A battery of about 4.3 kg slides into a robot like a drawer, often in a hurry, and scrapes the painted wall beside the opening. Give that wall a front edge that can be replaced. Counting from the wall's inner face, the battery runs 0.5 mm away on one side and the body's outside is at 13 mm on the other. The wall's front end is 107 mm high between two plates, with M3 threads, 7 mm deep, 30 mm above and below the middle and 6.5 mm from the inner face. The front of the body is 6 mm further on. Sun, rain and 100 pieces a year.

The strip should wear in place of the wall and spare the battery case, so it is plastic: ASA, printed, because it keeps its colour in the sun. It fills the 6 x 13 mm left in front of the wall and is 106.4 mm long, 0.3 mm short at each end so that print tolerance doesn't jam it between the plates.

A 1.5 mm chamfer on the inner front edge opens the battery's gap from 0.5 to 2 mm, so the case is led in and not caught. The outer edge has a 3 mm round for hands. Two button-head screws are sunk 2 mm, deeper than their heads, which leaves 4 mm of plastic under them and nothing for the battery to strike.

CAD program (FreeCAD, mm):

```python
"""Bay edge. The strip on the wall's front end; its chamfer leads the battery in.
It lies flat: z = 0 is the wall's inner face, x = 90 the front of the body, and Y runs along the wall's height from its middle."""

import FreeCAD as App
import Part
from FreeCAD import Vector

PRINT_GAP = 0.3
CLEAR = {2: 2.4, 2.5: 2.9, 3: 3.4, 4: 4.5, 5: 5.5, 6: 6.6}
COUNTERBORE = {2: 4.3, 2.5: 5.1, 3: 6.2, 4: 7.8, 5: 9.5, 6: 11}


def grid(us, vs):
    return [(u, v) for u in us for v in vs]


def both(v):
    return -v, v


def front_edge(shape, z):
    """The edge along Y at the front of the body, at height z."""
    return [e for e in shape.Edges
            if e.BoundBox.YLength > 1
            and e.CenterOfMass.isEqual(Vector(BASE_X, 0, z), 1e-4)]


def screw_holes(level, points, size, grip, sunk=0):
    """Clearance holes under the heads' seats, and counterbores above them."""
    tools = []
    for y, z in points:
        tools.append(Part.makeCylinder(CLEAR[size] / 2, grip, Vector(level, y, z), Vector(-1, 0, 0)))
        if sunk:
            tools.append(Part.makeCylinder(COUNTERBORE[size] / 2, sunk, Vector(level, y, z), Vector(1, 0, 0)))
    return tools


BASE_X = 90
BAY_HEIGHT = 107
BAY_WALL = 13
BAY_EDGE = 6
BAY_EDGE_SCREWS = grid(both(30), [BAY_WALL / 2])

low, high = both(BAY_HEIGHT / 2 - PRINT_GAP)
p = Part.makeBox(BAY_EDGE, high - low, BAY_WALL, Vector(BASE_X - BAY_EDGE, low, 0))
p = p.makeFillet(3, front_edge(p, BAY_WALL))
p = p.makeChamfer(1.5, front_edge(p, 0))
for hole in screw_holes(BASE_X - 2, BAY_EDGE_SCREWS, 3, BAY_EDGE, 2):
    p = p.cut(hole)

result = p.removeSplitter()
Part.show(result)
```
